Two bearings carry a tool spindle at 12,000 rpm. This piece clamps the front one and houses the rear one. Measure rearward from the back of the front bearing's outer ring.

- Front bearing: 30 mm outside; press on its ring only outside 27 mm diameter.
- Nose cap around you: M32 x 1 from 3 to 11 mm, then a 33 mm bore to 29 mm.
- Rear bearing 10 x 22 x 6: from 27 to 33 mm, 200 N radial; its outer ring must slide. A wave washer, 21.6 x 17.8 mm, 1.2 mm high when pressed, pushes it rearward with 30 N.
- Spindle inside: a circlip sweeping 23.8 mm at 0 to 1 mm, then a 12.5 mm waist from 5 mm on.

Leakage air comes from behind. Lead it past the rear bearing's grease and out to an annular groove in the cap at 1 to 3 mm. Tightening torque is 15 N m, from the rear. Keep it light; 1,000 a year.

Tightening sets the material. On two holes 27 mm apart, 15 N m puts 556 N on each spanner pin, with 1.0 mm of wall between hole and bearing seat. I take aluminium 7075-T6, turned and anodised: strong and still light.

The 32.985 mm pilot and the 22.008 mm bearing seat are cut in one chucking, so the rear bearing lines up with the cap. The seat lets the outer ring slide. A 2 mm web ahead of it, bored 17.5 mm, backs the wave washer.

The front nose, 29.6 mm outside and 27.4 mm inside, touches only the outer ring. The same 27.4 mm hollow clears the circlip. Clamping force is about 15 / (0.2 x 0.032) = 2,300 N, which gives 25 MPa in the nose's 1.1 mm wall at the vents.

The two 3 mm spanner holes are 11 mm deep and open into the hollow, so they also carry the air past the rear bearing. Three 2 mm vents near the nose let it out to the cap's groove.

The part in FreeCAD (millimetres):

```python
"""Lock sleeve."""

from math import cos, radians, sin, tan
import FreeCAD as App
import Part
from FreeCAD import Vector

PILOT = 0.015  # play of the pilot in the cap's bore, on the diameter
SEAT = 0.008  # H6 for the outer rings that slide in
DRILL_POINT = radians(118 / 2)
BYPASSES = 3
NOSE_BEARING = (17, 30, 7, 21.2)  # ISO 15, 6903: bore, outside, width, inner ring
TAIL_BEARING = (10, 22, 6, 13.8)  # 6900
WAVE_H = 1.2
BODY_D = 41
SEAT_Z = -19
LOCK_BORE = 33
LOCK_M, LOCK_PITCH = 32, 1
SPINDLE_X = -47
SHOULDER_Z = SEAT_Z - SPINDLE_X
CLIP_Z = SHOULDER_Z + NOSE_BEARING[2]
TAIL_Z = 62
LOCK_L = TAIL_Z - CLIP_Z + TAIL_BEARING[2]
LOCK_FLOOR = TAIL_Z - CLIP_Z - WAVE_H
LOCK_THREAD, LOCK_RELIEF = (LOCK_M, LOCK_PITCH, 3.5, 11), (30.4, 11, 13)
SPANNER_HOLE, SPANNER_R, SPANNER_DEPTH = 3, 13.5, 11  # they open into the hollow
VENT_D, VENT_Z = 2, 1.9  # purge air leaves the hollow here
LOCK_NOSE_D, LOCK_HOLLOW, LOCK_WEB_D, LOCK_WEB_Z = 29.6, 27.4, 17.5, LOCK_FLOOR - 2
LOCK_OUT = [(LOCK_NOSE_D, 0), (LOCK_NOSE_D, LOCK_THREAD[2]), (LOCK_M, LOCK_THREAD[2], 0.7), (LOCK_M, LOCK_RELIEF[2]),
            (LOCK_BORE - PILOT, LOCK_RELIEF[2] + 1), (LOCK_BORE - PILOT, LOCK_L, 0.4)]
LOCK_IN = [(LOCK_HOLLOW, 0), (LOCK_HOLLOW, LOCK_WEB_Z), (LOCK_WEB_D, LOCK_WEB_Z), (LOCK_WEB_D, LOCK_FLOOR),
           (TAIL_BEARING[1] + SEAT, LOCK_FLOOR), (TAIL_BEARING[1] + SEAT, LOCK_L, 0.3)]


def polar(radius, angle):
    return radius * cos(radians(angle)), radius * sin(radians(angle))


def chamfered(outline):
    """The (radius, z) corners of an outline, with its chamfers cut."""
    corners, points = [Vector(d / 2, 0, z) for d, z, *_ in outline], []
    for i, (corner, (_, _, *size)) in enumerate(zip(corners, outline)):
        sides = corners[i - 1], corners[(i + 1) % len(corners)]
        points += [corner + (side - corner).normalize() * size[0] for side in sides] if size else [corner]
    return points


def section(outside, inside):
    """Half section of a turned piece, ready to revolve."""
    points = chamfered(outside + inside[::-1])
    return Part.Face(Part.makePolygon(points + points[:1]))


def turned(outside, inside):
    return section(outside, inside).revolve(Vector(0, 0, 0), Vector(0, 0, 1), 360)


def groove(root, start, end, open_to=BODY_D + 1):
    return turned([(open_to, start), (open_to, end)], [(root, start), (root, end)])


def drill(origin, direction, d, depth):
    """A blind hole along the direction, with its 118 degree point."""
    hole = Part.makeCylinder(d / 2, depth, origin, direction)
    point = Part.makeCone(d / 2, 0, d / 2 / tan(DRILL_POINT), origin + direction * depth, direction)
    return hole.fuse(point)


def inward(radius, angle, z):
    return Vector(*polar(radius, angle), z), Vector(*polar(-1, angle), 0)


sleeve = turned(LOCK_OUT, LOCK_IN)
sleeve = sleeve.cut(groove(*LOCK_RELIEF))
for x in (-SPANNER_R, SPANNER_R):
    sleeve = sleeve.cut(drill(Vector(x, 0, LOCK_L), Vector(0, 0, -1), SPANNER_HOLE, SPANNER_DEPTH))
for k in range(BYPASSES):
    origin, direction = inward(LOCK_NOSE_D / 2, k * 360 / BYPASSES, VENT_Z)
    sleeve = sleeve.cut(drill(origin, direction, VENT_D, LOCK_NOSE_D - LOCK_HOLLOW))

result = sleeve
Part.show(result)
```
